Joins a robot wheel, built from two sheet discs, to its axle. Datum: the end face of the steel sleeve on the axle that the hub is clamped against, about 31 mm across; outboard is positive.
- Axle: 20 mm seat from 0 to 26, M16 thread from there to 54, key 6 × 6 × 22 from 2 to 24, standing 2.5 proud.
- A lock nut, 24 across flats, with a 30 mm washer is tightened to 100 N m by socket.
- Inner disc: 3 mm thick, from 9 to 12, bore 66.3, six M5 on 84, screwed from outboard.
- Outer disc: 3 mm thick, from 45 to 48, bore 43.3. Six M5 on 55 hold it together with a 3 mm cap flange.
- Fixed parts come within 3 mm of the datum plane, so nothing may pass it.
- 34 N m, and a 1,000 N shock at 28.5. Outdoors. 200 a year.

Both discs must run true to the axle, so bore, disc seats and spigots are turned in one chucking from 6061-T6. The keyway is broached afterwards. At 34 N m the key presses with 3,400 N on 2.5 × 16 mm, or 85 MPa, which the alloy stands.

A 100 mm flange, 9 mm thick, takes the inner disc. Its M5 threads go right through, and a 12 mm screw ends flush with the back. A 66 mm barrel centres that disc and carries the outer one at 45.

The bore is 29 mm long, 3 more than the axle's seat, so the nut clamps the hub and not the axle's step. A 38 mm pocket gives a socket room round the nut. The outer spigot ends 0.2 mm short of the disc's face, so the cap presses on the disc. The outer threads are blind and 12 mm deep, in the barrel's 14 mm wall.

The model, in OpenSCAD:

```openscad
// Hub.

$fn = 180;

PITCH = 0.8;  // M5
LEAD = 0.5;  // lead-in chamfer
SEAT_D = 20;
KEY = [6, 22];
HUB_KEYWAY = 2.8;
RIM_W = 33;
DISC_T = 3;
HUB_FLANGE_D = 100;
HUB_FLANGE_T = 9;
HUB_D = 66;
HUB_SPIGOT_D = 43;
HUB_BORE_L = 29;
NUT_ROOM_D = 38;
INNER_PCD = 84;
CAP_PCD = 55;
HUB_SCREWS = 6;
CAP_TAP = 12;
RIM_Z = HUB_FLANGE_T + DISC_T;
OUTER_Z = RIM_Z + RIM_W;
eps = 0.01;

module circle_of(pcd, count, start = 0) {
    for (k = [0 : count - 1])
        rotate([0, 0, start + 360 * k / count])
            translate([pcd / 2, 0, 0])
                children();
}

function toward(a, b, length) = a + (b - a) * length / norm(b - a);

// A closed turned outline as [radius, z], from corners [diameter, z] or [diameter, z, chamfer].
function chamfered(corners) =
    let (n = len(corners), points = [for (c = corners) [c[0] / 2, c[1]]])
    [for (k = [0 : n - 1])
        each len(corners[k]) > 2
            ? [for (near = [points[(k + n - 1) % n], points[(k + 1) % n]])
                toward(points[k], near, corners[k][2])]
            : [points[k]]];

module turned(corners) {
    rotate_extrude()
        polygon(chamfered(corners));
}

// A blind hole is drilled four pitches deeper than its thread.
function drill_depth(thread) = thread + 4 * PITCH;

// The room of a blind tapped hole that opens at z = 0, with its drill's point.
module tapped(size, thread) {
    core = size - PITCH;
    deep = drill_depth(thread);
    turned([[0, eps], [size, eps], [size, -thread], [core, -thread],
            [core, -deep], [0, -deep - 0.18 * core]]);
}

HUB = [
    [SEAT_D, 0, 0.3],
    [HUB_FLANGE_D, 0, 1],
    [HUB_FLANGE_D, HUB_FLANGE_T, LEAD],
    [HUB_D, HUB_FLANGE_T],
    [HUB_D, OUTER_Z, 1],
    [HUB_SPIGOT_D, OUTER_Z],
    [HUB_SPIGOT_D, OUTER_Z + DISC_T - 0.2, LEAD],
    [NUT_ROOM_D, OUTER_Z + DISC_T - 0.2, LEAD],
    [NUT_ROOM_D, HUB_BORE_L],
    [SEAT_D, HUB_BORE_L, 0.3]
];

difference() {
    turned(HUB);

    // keyway
    translate([0, -KEY[0] / 2, -eps])
        cube([SEAT_D / 2 + HUB_KEYWAY, KEY[0], HUB_BORE_L + 2 * eps]);

    circle_of(INNER_PCD, HUB_SCREWS)
        translate([0, 0, -eps])
            cylinder(d = 5, h = HUB_FLANGE_T + 2 * eps);  // M5

    translate([0, 0, OUTER_Z])
        circle_of(CAP_PCD, HUB_SCREWS)
            tapped(5, CAP_TAP);
}
```
